A sprung drive unit slides up and down on four fixed vertical pins of 29.9 mm diameter, and a sleeve at each corner of its 15 mm carrier plate does the guiding. With the plate's underside as datum, a fixed shelf lies 122 mm above and a cap on the pin's end 153 mm below; the sleeve must end the travel at 15 mm either way by meeting them. The plate has a 46 mm bore for it. A coil spring with a 51 mm inside diameter stands on the plate around it. The tyre touches the floor 258 mm below the datum and pulls sideways with up to 3 kN, shared by four sleeves. Bought bushes are 34 mm outside and 30 mm long, wipers 38 x 7 mm. The unit runs close to a dusty floor. Two units per vehicle make 480 sleeves a year.

The two stops set the length: 107 mm above the plate's underside and 138 mm below it, 245 mm in all. This also helps the guiding, because the pull acts far below the plate. With a bush at each end, 199 mm apart, the lower one takes about 1.7 times its share of the pull, 1.3 kN, or 1.4 MPa on the bush.

I turn it from 75 mm round bar in S355 and drill it through: hollow bar wide enough for the flange has a bore of about 40 mm or more, too wide for the bushes. The 46 mm body fits the plate's bore and leaves 2.5 mm all round inside the spring. Each end is bored for a bush with a wiper outside it, as dust can come from both ends; the wall is still 4 mm at the wiper. The wiper seats are 8 mm deep, so that each wiper lies 1 mm inside the sleeve's end. In a seat of 7 mm it would lie flush, with no clearance where the ends strike the shelf and the cap.

A flange 72 mm wide and 8 mm thick bears on the plate's underside, held by four M6 screws. The sleeve goes in from below, and the spring's seat on top stays clear.

The model, in build123d:

```python
"""Spring sleeve, upright, with its lower end at z = 0; the plate's underside lies at z = 138. The heights among the constants count from the floor."""

import math
from build123d import *

CLEAR = {3: 3.4, 4: 4.5, 5: 5.5, 6: 6.6, 8: 9, 10: 11, 12: 13.5, 16: 17.5}  # clearance holes
PAD_T = 15
SPRING_SHELF_Z = 380
SLIP = 0.04
LEAD = 1
SPRING_TRAVEL = 15
FORK_Z = 206
RING_Z = FORK_Z + PAD_T
RING_FLOOR = 8
SLEW_B = 25
SLEW_Z = RING_Z + RING_FLOOR
SEAT_T = 4
HANGER_Z = SLEW_Z + SLEW_B + SEAT_T
SLIDER_D, SLIDER_BORE, SLIDER_Z, SLIDER_FLANGE, SLIDER_FLANGE_T, SLIDER_PCD = 46, 32, 120, 72, 8, 60  # a spring sleeve: its bushes lie 199 apart
SLIDER_L, SLIDER_BELOW = SPRING_SHELF_Z - SPRING_TRAVEL - SLIDER_Z, HANGER_Z - SLIDER_Z
SLIDER_BUSH, SLIDER_WIPER = (34, 30), (38, 7)  # outside diameter and length
SLIDER_SINK = 1  # a wiper lies so far inside the sleeve's end, clear of the stop


def polar(radius, angle):
    return radius * math.cos(math.radians(angle)), radius * math.sin(math.radians(angle))


def circle_of(diameter, count, start=0):
    return [polar(diameter / 2, start + 360 * k / count) for k in range(count)]


def lathe_section(*points):
    """Half section of a turned piece, as radius and height."""
    with BuildSketch(Plane.XZ) as section:
        Polygon(*points, align=None)
    return section.sketch


SLIDER_SCREWS = circle_of(SLIDER_PCD, 4, 45)

body, flange, top = (SLIDER_D - SLIP) / 2, SLIDER_FLANGE / 2, SLIDER_L
wiper, bush, lip, deep = SLIDER_WIPER[0] / 2, SLIDER_BUSH[0] / 2, SLIDER_SINK + SLIDER_WIPER[1], SLIDER_SINK + SLIDER_WIPER[1] + SLIDER_BUSH[1]
seats = [(wiper + 0.5, 0), (wiper, 0.5), (wiper, lip), (bush + 0.5, lip), (bush, lip + 0.5), (bush, deep), (SLIDER_BORE / 2, deep)]
outside = [(body - 0.5, 0), (body, 0.5), (body, SLIDER_BELOW - SLIDER_FLANGE_T), (flange, SLIDER_BELOW - SLIDER_FLANGE_T), (flange, SLIDER_BELOW), (body, SLIDER_BELOW), (body, top - LEAD), (body - LEAD, top)]
with BuildPart() as sleeve:
    revolve(lathe_section(*outside, *((r, top - z) for r, z in seats), *seats[::-1]), Axis.Z)
    with Locations(*SLIDER_SCREWS):
        Hole(CLEAR[6] / 2)

result = sleeve.part
```
